The lift cylinder of a pallet stacker pushes a crosshead with two chain pulleys upward. Its rod is to be designed.

- Stroke 750 mm, single-acting. The thrust reaches 26.5 kN when the relief valve opens.
- The piston has a socket of 40.1 mm diameter, the crosshead one of 40.2 mm. Their floors are 984 mm apart.
- An M12 screw comes through each and reaches 21 mm into the rod at the piston and 20 mm at the crosshead.
- The cylinder's guide band, polyurethane seal and wiper are made for 40 mm. They are slid on from the crosshead's end.
- At full stroke the crosshead stands 840 mm above the guide band, with nothing to steady it sideways.
- Factory dust settles on the rod; the seal must last for years of daily lifts.
- 150 a year.

Buckling is the test. I treat the rod as held at the guide band and free at the top, 840 mm higher. At 40 mm diameter it would buckle at about 91 kN, 3.4 times the thrust. A 30 mm rod would go at 29 kN, almost no margin, so the 40 mm seals suit the load. Plain compression is at most about 27 MPa, at the bored and chamfered top end.

The surface has to survive dust and a seal. Ground, induction-hardened and hard-chromed bar already has the size and finish, so I saw it to 984 mm. The core stays soft enough to tap: M12, 28 mm deep at each end, so neither screw can bottom.

The top end has a slim chamfer, 1.2 mm deep over 4.5 mm, about 15°. It spreads the seal's lip gently; a square edge would cut it during assembly.

CAD program (build123d, mm):

```python
"""Ram rod."""

from build123d import *

LEG_Z = 22
LEG_T = 40
LEG_TOP = LEG_Z + LEG_T
FORK_TOP = 1030
FORK_LOW = 90
DOWN = FORK_TOP - FORK_LOW
ROD_D = 40
BASE_H = 44
SPIGOT = 10
PISTON_H = 40
SOCKET = 8
LEAD_IN, LEAD_IN_L = 1.2, 4.5  # 15 degree chamfers for the seals
PULLEY_LOW = 1150
SEAT_DROP = 18
PISTON_Z = LEG_TOP + BASE_H + SPIGOT + DOWN / 2
PULLEY_Z = PULLEY_LOW + DOWN / 2
ROD_Z = PISTON_Z + PISTON_H - SOCKET
ROD_L = PULLEY_Z - SEAT_DROP - ROD_Z
CUT = Mode.SUBTRACT


def level(z):
    return Plane.XY.offset(z)


def outline(plane, corners):
    """A sketch through corners (u, v) or (u, v, radius)."""
    with BuildSketch(plane) as sketch:
        Polygon(*[c[:2] for c in corners], align=None)
        for u, v, *r in corners:
            if r and r[0]:
                fillet(sketch.vertices().sort_by_distance((u, v, 0))[0], r[0])
    return sketch.sketch


def discs(plane, d, points, depth, mode=Mode.ADD):
    with BuildSketch(plane) as sketch:
        with Locations(*points):
            Circle(d / 2)
    extrude(sketch.sketch, amount=depth, dir=plane.z_dir, mode=mode)


def holes(plane, d, points, depth):
    discs(plane, d, points, depth, CUT)


def lathe(profile, plane=Plane.XY, mode=Mode.ADD):
    """Revolves (radius, height) corners about the plane's normal."""
    section = Plane(plane.origin, plane.x_dir, -plane.y_dir)
    revolve(outline(section, profile), Axis(plane.origin, plane.z_dir), mode=mode)


with BuildPart() as rod:
    lathe([(0, 0), (ROD_D / 2, 0), (ROD_D / 2, ROD_L - LEAD_IN_L), (ROD_D / 2 - LEAD_IN, ROD_L), (0, ROD_L)])
    holes(level(0), 12, [(0, 0)], 28)
    holes(level(ROD_L - 28), 12, [(0, 0)], 28)

result = rod.part
```
